- This arm carries one limit switch round a hub when staff move a range knob. Travel is 140°.
- Datum: hub axis, knob's middle at 0°, depths below the cover.
- Hub: 24 mm. Between a spacer and a wave washer there is room from depth 1.5 to 2.5.
- Switch: 12.8 x 6.5 x 5.8 mm, top at depth 5.5, inner face at radius 20.5, centred at 5°; two M2 screws 6.5 apart at radius 25.5.
- Knob tongue: 9.5 x 2.5 mm, at depth 10.2, tip at radius 30.6; clamped by an M2 screw from above at radius 31.5. It passes through a slot in the housing, 3 mm high, whose lower edge carries the ball's push.
- Dimples in the cover every 5° at radius 31.5; a 3 mm ball on a 2.9 mm spring, 10 N, clicks into them.
- A fixed guard wall stands at radius 29 to 29.9, up to depth 9.3. The housing begins at radius 34.3. A cam turns under the eye, out to radius 20 and up to depth 3.5.
- The opposite arm may come no nearer than 25° between knobs.
- Dry, indoors. 400 a year.

The arm needs a thin eye, fine threads and a deep hooked end, so I mill it from 6061 plate in three set-ups.

The eye is 1 mm thick and 31 mm across, with a 24.1 mm bore that turns freely on the hub. Outside radius 20.5 mm the arm thickens to 5.3 mm, which gives the switch a flat seat and the M2 screws enough thread.

At its end a shoe reaches down over the guard wall. It passes 0.5 mm above the wall and drops to the knob's level only beyond radius 30.4 mm. The ball pushes the arm down by about 0.2 mm, until the tongue rests on the edge of the housing's slot, and 0.3 mm is left above the wall. Its outside, at 34 mm, clears the housing. An opening of 9.6 x 2.6 mm, right through the shoe, takes the tongue.

The ball's bore, 3.1 mm wide, stands at 10°, clear of the clamp screw. The shoe ends 12.5° from the knob's middle on the side of the opposite arm. That is half of the 25° allowed, so the two shoes themselves form the stop.

The part in OpenSCAD (millimetres):

```openscad
// Lower carrier. z points up, from 0 at the eye's underside; the cover's underside is at z = 2.5.

$fn = 180;
eps = 0.01;

HOUSING_H = 33;
SLOT_Z = 20.3;
COVER_T = 2.5;
COVER_Z = HOUSING_H - COVER_T;
HUB_D = 24;
TONGUE_W = 9.5;
TONGUE_T = 2.5;
TONGUE_PLAY = 0.1;
KNOB_SCREW_R = 31.5;
CARRIER_T = 1;
CARRIER_RING_D = 31;
CARRIER_HALF = 6.5;
CARRIER_PAD_R = 20.5;
CARRIER_PLAY = 0.1;
CARRIER_FILLET = 1.55;
SHOE_R = [30.4, 34];
SHOE_Z = 18;
SHOE_STEP_R = 28.8;
SHOE_STEP_Z = 21.7;
SHOE_SPAN = [-12.5, 15];  // from the knob's middle; the two shoes meet when the knobs are 25 degrees apart
SWITCH_LAG = 5;  // each switch stands beyond its knob, so that the outlets of their leads stay 6 apart when the shoes meet
DETENT_LAG = 10;
DETENT_BALL_D = 3;
DETENT_FLOOR = 22.5;
SPACER_T = 0.5;
EYES_T = 2 * CARRIER_T + SPACER_T;
CARRIER_Z = COVER_Z - EYES_T;
SWITCH_HOLES = 6.5;
SWITCH_HOLE_UP = 5;
SWITCH_DROP = 3;
BALL_PLAY = 0.1;

top = EYES_T - 0.2;

function polar(r, angle) = [r * cos(angle), r * sin(angle)];

function arc(r, start, end, steps = 32) =
    [for (i = [0:steps]) polar(r, start + (end - start) * i / steps)];

module bore(d, depth) {
    translate([0, 0, -depth]) cylinder(d = d, h = depth);
}

module sector(inner, outer, start, end) {
    polygon(concat(arc(outer, start, end), arc(inner, end, start)));
}

module switch_seat() {
    rotate([0, 0, SWITCH_LAG]) children();
}

module tongue_slot() {
    d = TONGUE_T + TONGUE_PLAY;
    hull()
        for (side = [-1, 1])
            translate([side * (TONGUE_W + TONGUE_PLAY - d) / 2, 0]) circle(d = d);
}

module eye() {
    linear_extrude(CARRIER_T)
        difference() {
            union() {
                circle(d = CARRIER_RING_D);
                translate([0, -CARRIER_HALF]) square([CARRIER_PAD_R + eps, 2 * CARRIER_HALF]);
            }
            circle(d = HUB_D + CARRIER_PLAY);
        }
}

// fills the inner corner between the pad's side and the shoe's step
module pad_fillet() {
    y = -CARRIER_HALF - CARRIER_FILLET;
    r = SHOE_STEP_R - CARRIER_FILLET;
    x = sqrt(r * r - y * y);
    angle = atan2(y, x);
    polygon(concat(
        [for (p = arc(CARRIER_FILLET, 90, angle)) [x, y] + p],
        [polar(SHOE_R[0], angle), [SHOE_R[0], 0], [x, 0]]
    ));
}

module pad() {
    translate([0, 0, -SWITCH_DROP])
        linear_extrude(top + SWITCH_DROP) {
            translate([CARRIER_PAD_R, -CARRIER_HALF]) square([SHOE_R[1], 2 * CARRIER_HALF]);
            pad_fillet();
        }
}

module shoe() {
    for (step = [[SHOE_STEP_R, SHOE_STEP_Z - CARRIER_Z], [SHOE_R[0], SHOE_Z - CARRIER_Z]])
        translate([0, 0, step[1]])
            linear_extrude(top - step[1])
                sector(step[0], SHOE_R[1] + 1, SHOE_SPAN[0], SHOE_SPAN[1]);
}

difference() {
    intersection() {
        union() {
            switch_seat() {
                eye();
                pad();
            }
            shoe();
        }
        cylinder(r = SHOE_R[1], h = COVER_Z, center = true);
    }

    switch_seat()
        for (side = [-1, 1])
            translate([CARRIER_PAD_R + SWITCH_HOLE_UP, side * SWITCH_HOLES / 2, EYES_T])
                bore(2, EYES_T + SWITCH_DROP + eps);

    translate([SHOE_STEP_R, 0, SLOT_Z - CARRIER_Z])
        rotate([90, 0, 90])
            linear_extrude(SHOE_R[1] - SHOE_STEP_R + eps)
                tongue_slot();

    translate([KNOB_SCREW_R, 0, EYES_T])
        bore(2, COVER_Z - SLOT_Z);

    rotate([0, 0, DETENT_LAG])
        translate([KNOB_SCREW_R, 0, EYES_T])
            bore(DETENT_BALL_D + BALL_PLAY, COVER_Z - DETENT_FLOOR);
}
```
